A starter cabinet of 160 kg stands in the raised box at the rear of a forging manipulator. Design what it stands on; six a year are enough.

Distances run inward from the outer face of the box's side wall, which is 10 mm thick. Below the wall runs a box-section beam, 250 mm wide, from 0 to 250 mm, and its flat top is the level to build on. The box's two end walls stand 910 mm apart. The cabinet's body is 680 mm long and 620 mm wide, with its centre midway between the end walls and 330 mm in. Its foot is 20 mm thick and has four M16 holes, 370 mm to each side along the box and 250 mm across. The screws are 35 mm long, and nobody can reach a nut underneath. Hammer blows shake the whole machine.

The cabinet reaches well past the beam, so the shelf needs a second support. I make it 910 mm long, to be welded to both end walls as well as to the beam.

It is 620 mm wide, like the cabinet's body, and lies from 20 to 640 mm in. The inner 390 mm hang free of the beam and are carried by the end walls.

The weight alone would allow thin plate. The threads decide the thickness: nuts cannot be reached, so the shelf itself is tapped M16 in four places. The screws reach 15 mm past the cabinet's foot. In 20 mm of S235 they hold nearly a full diameter, and the outer two stop short of the beam below.

The plate is cut, drilled and tapped flat, then welded in and painted.

The model, in FreeCAD:

```python
"""Starter shelf. x runs along the box; the origin is the middle of the plate, 330 mm in from the side wall's outer face and 10 mm above the beam's top."""

import FreeCAD as App
import Part
from FreeCAD import Vector

SIDES = (-1, 1)


def corners_of(dx, dy, x=0, y=0):
    """Four points, dx and dy to each side of x, y."""
    return [(x + a * dx, y + b * dy) for a in SIDES for b in SIDES]


HOOD_FRONT = 2400
HOOD_REAR = 3330
HOOD_T = 10
HOOD_LENGTH = HOOD_REAR - HOOD_FRONT
UNIT_BOLTS = corners_of(370, 250)
HOOD_UNIT = (680, 620)
HOOD_FLOOR_T = 20


def panel(length, width, t, *holes):
    """A plate centred on the origin, with through holes given as (diameter, points)."""
    part = Part.makeBox(length, width, t, Vector(-length / 2, -width / 2, -t / 2))
    for d, points in holes:
        for x, y in points:
            part = part.cut(Part.makeCylinder(d / 2, t + 2, Vector(x, y, -t / 2 - 1)))
    return part


result = panel(HOOD_LENGTH - 2 * HOOD_T, HOOD_UNIT[1], HOOD_FLOOR_T, (16, UNIT_BOLTS))
Part.show(result)
```
